This part closes the rear and top of a ten-door phone cabinet, forms the rail above the top doors and carries the cabinet on the wall; 400 are needed a year for dry rooms. From the centreline (x), front face (y) and bench (z), it meets side walls with inner faces at x = ±154, corner uprights mitred from (±153, z 680) to (±137, z 664), a 16 mm wide centre post ending at z = 664, and floors and a divider whose rear flanges lie at y = 198.8; the top door openings end at z = 662. Two 4 mm hinge rods at x = -15.15 and 129.85, y = 11.95, end at z = 678 and each push sideways with 505 N, while four 5 mm wall screws with 10 mm heads, reached through the top and bottom compartments, hold 32 kg and must prevent lifting off.

Rear, top, rail and door head are one strip of 1 mm DC01, laser cut and folded, so the top needs no rear seam. The rail is 20 mm high and turns 19 mm back under itself, well past the rods at 11.95 mm. Its rod holes are 4.6 mm to leave play after powder coating; bearing is 505/(4 x 1) = 126 MPa, below DC01's 140 MPa yield.

Flanges 15 mm wide run along the side walls for spot welding, with 0.2 mm of play each side. The rail is cut to the corner mitres and notched for the centre post.

Two keyholes, 200 mm apart, have 11 mm entries for the screw heads and 5.5 mm slots rising 12 mm. Each upper screw bears on the sheet with about 311/2/(5 x 1) = 31 MPa. Two plain 6 mm holes at z = 78 take the screws that stop the cabinet being lifted.

The model, in FreeCAD:

```python
"""Back. Back and top; the top folds down into the highest bar, and under into the heads of the top doors."""

import FreeCAD as App
import Part
from FreeCAD import Vector

WIDTH, HEIGHT, DEPTH = 310, 680, 200
COLUMNS, ROWS = 2, 5
OPENING_W, OPENING_H = 125, 112
BAR = 20
SHELL_T = 1
BEND_R = 1
FLANGE, RELIEF = 15, 1  # lap for spot welds, and the room left beside it
LAP_PLAY = 0.2  # under each flange, so that the jig sets the front; the electrodes close it
RETURN_DEPTH = 19
KEYHOLE_D, KEYHOLE_W, KEYHOLE_L, ANCHOR_D = 11, 5.5, 12, 6  # for 5 mm wall screws
ANCHOR_PITCH, KEYHOLE_RISE = 200, 24  # between the screws, and above the middle of the top row
DOOR_T = 1.2
RECESS = 8
GAP = 1.2
CURL_BORE = 5.5
ROD_HOLE = 4.6
PITCH_X, PITCH_Z = OPENING_W + BAR, OPENING_H + BAR
COLUMN_X = [(i - (COLUMNS - 1) / 2) * PITCH_X for i in range(COLUMNS)]
SHELL_BEND = BEND_R + SHELL_T
FOOT_Z, TOP_Z = SHELL_BEND, SHELL_BEND + HEIGHT  # the sides are folded under, and hold the front off the floor
HEAD_Z = TOP_Z - BAR
SILL_Z = [HEAD_Z - OPENING_H - i * PITCH_Z for i in range(ROWS)]
ROW_Z = [z + OPENING_H / 2 for z in SILL_Z]
BAR_L, POST_FLAT = OPENING_W + 2 * SHELL_BEND, BAR - 2 * SHELL_BEND
FLANGE_X, FLANGE_Y = WIDTH / 2 - SHELL_T - LAP_PLAY, DEPTH - SHELL_T - LAP_PLAY
FLANGE_FRONT, FLANGE_REAR = SHELL_BEND + RELIEF, FLANGE_Y - SHELL_BEND - RELIEF
MITRE_OUT, MITRE_IN = (WIDTH / 2 - SHELL_BEND, TOP_Z - SHELL_BEND), (COLUMN_X[-1] + BAR_L / 2, HEAD_Z + SHELL_BEND)
CURL_R = CURL_BORE / 2 + DOOR_T
HINGE_INSET, HINGE_Y = GAP + CURL_R, RECESS + CURL_R
HINGE_X = [x + OPENING_W / 2 - HINGE_INSET for x in COLUMN_X]


def folded(thickness, *corners, radius=BEND_R):
    """End view of a sheet that lies, and is folded, to the left of the line through its corners."""
    points = [Vector(x, y, 0) for x, y in corners]
    left = [Vector(a.y - b.y, b.x - a.x, 0).normalize() for a, b in zip(points, points[1:])]
    outer = radius + thickness
    bends = [
        (corner + (m + n) * (outer / (1 + m.dot(n))), m, n)
        for corner, m, n in zip(points[1:], left, left[1:])
    ]
    first, last = points[0], points[-1]
    end = last + left[-1] * thickness
    start = first + left[0] * thickness

    edges = []
    position = first
    for centre, m, n in bends:
        a, middle, b = [centre - v * outer for v in (m, (m + n).normalize(), n)]
        edges += [Part.makeLine(position, a), Part.Arc(a, middle, b).toShape()]
        position = b
    edges += [Part.makeLine(position, last), Part.makeLine(last, end)]
    position = end
    for centre, m, n in reversed(bends):
        a, middle, b = [centre - v * radius for v in (n, (m + n).normalize(), m)]
        edges += [Part.makeLine(position, a), Part.Arc(a, middle, b).toShape()]
        position = b
    edges += [Part.makeLine(position, start), Part.makeLine(start, first)]
    return Part.Face(Part.Wire(edges))


def side_flanges(level):
    """End view of a sheet at that level, with both edges turned down."""
    return folded(
        SHELL_T,
        (FLANGE_X, level - FLANGE), (FLANGE_X, level), (-FLANGE_X, level), (-FLANGE_X, level - FLANGE),
    )


section = folded(
    SHELL_T,
    (DEPTH, FOOT_Z), (DEPTH, TOP_Z), (0, TOP_Z), (0, HEAD_Z), (RETURN_DEPTH, HEAD_Z),
)
section.Placement = App.Placement(
    Vector(SHELL_BEND - FLANGE_X, 0, 0), App.Rotation(Vector(1, 1, 1), 120)  # x to y, y to z
)
back = section.extrude(Vector(2 * (FLANGE_X - SHELL_BEND), 0, 0))

# room for the three uprights; mitres and corners are welded shut and dressed
outline = [MITRE_OUT, MITRE_IN, (MITRE_IN[0], HEAD_Z), (MITRE_OUT[0], HEAD_Z), MITRE_OUT]
mitre = Part.Face(Part.makePolygon([Vector(x, 0, z) for x, z in outline])).extrude(Vector(0, RETURN_DEPTH, 0))
post = Part.makeBox(
    POST_FLAT, RETURN_DEPTH, 2 * SHELL_BEND, Vector(-POST_FLAT / 2, 0, HEAD_Z - SHELL_BEND)
)
back = back.cut(mitre).cut(mitre.mirror(Vector(0, 0, 0), Vector(1, 0, 0))).cut(post)

# flanges of the top
section = side_flanges(TOP_Z)
section.Placement = App.Placement(Vector(0, FLANGE_FRONT, 0), App.Rotation(Vector(1, 0, 0), 90))
back = back.fuse(section.extrude(Vector(0, FLANGE_REAR - FLANGE_FRONT, 0))).removeSplitter()

# flanges of the back
section = side_flanges(DEPTH)
section.Placement = App.Placement(Vector(0, 0, FOOT_Z), App.Rotation())
back = back.fuse(section.extrude(Vector(0, 0, HEIGHT - FLANGE - RELIEF))).removeSplitter()

# it hangs on two keyholes
inside, through = DEPTH - SHELL_T, Vector(0, 1, 0)
keyhole_z = ROW_Z[0] + KEYHOLE_RISE
for x in (-ANCHOR_PITCH / 2, ANCHOR_PITCH / 2):
    head = Part.makeCylinder(KEYHOLE_D / 2, SHELL_T, Vector(x, inside, keyhole_z), through)
    slot = Part.makeBox(KEYHOLE_W, SHELL_T, KEYHOLE_L, Vector(x - KEYHOLE_W / 2, inside, keyhole_z))
    slot_end = Part.makeCylinder(KEYHOLE_W / 2, SHELL_T, Vector(x, inside, keyhole_z + KEYHOLE_L), through)
    back = back.cut(head).cut(slot).cut(slot_end)

# screws behind two locked doors stop it lifting off
for x in (-ANCHOR_PITCH / 2, ANCHOR_PITCH / 2):
    back = back.cut(Part.makeCylinder(ANCHOR_D / 2, SHELL_T, Vector(x, inside, ROW_Z[-1]), through))

for x in HINGE_X:
    back = back.cut(Part.makeCylinder(ROD_HOLE / 2, SHELL_T, Vector(x, HINGE_Y, HEAD_Z)))

result = back.removeSplitter()
Part.show(result)
```
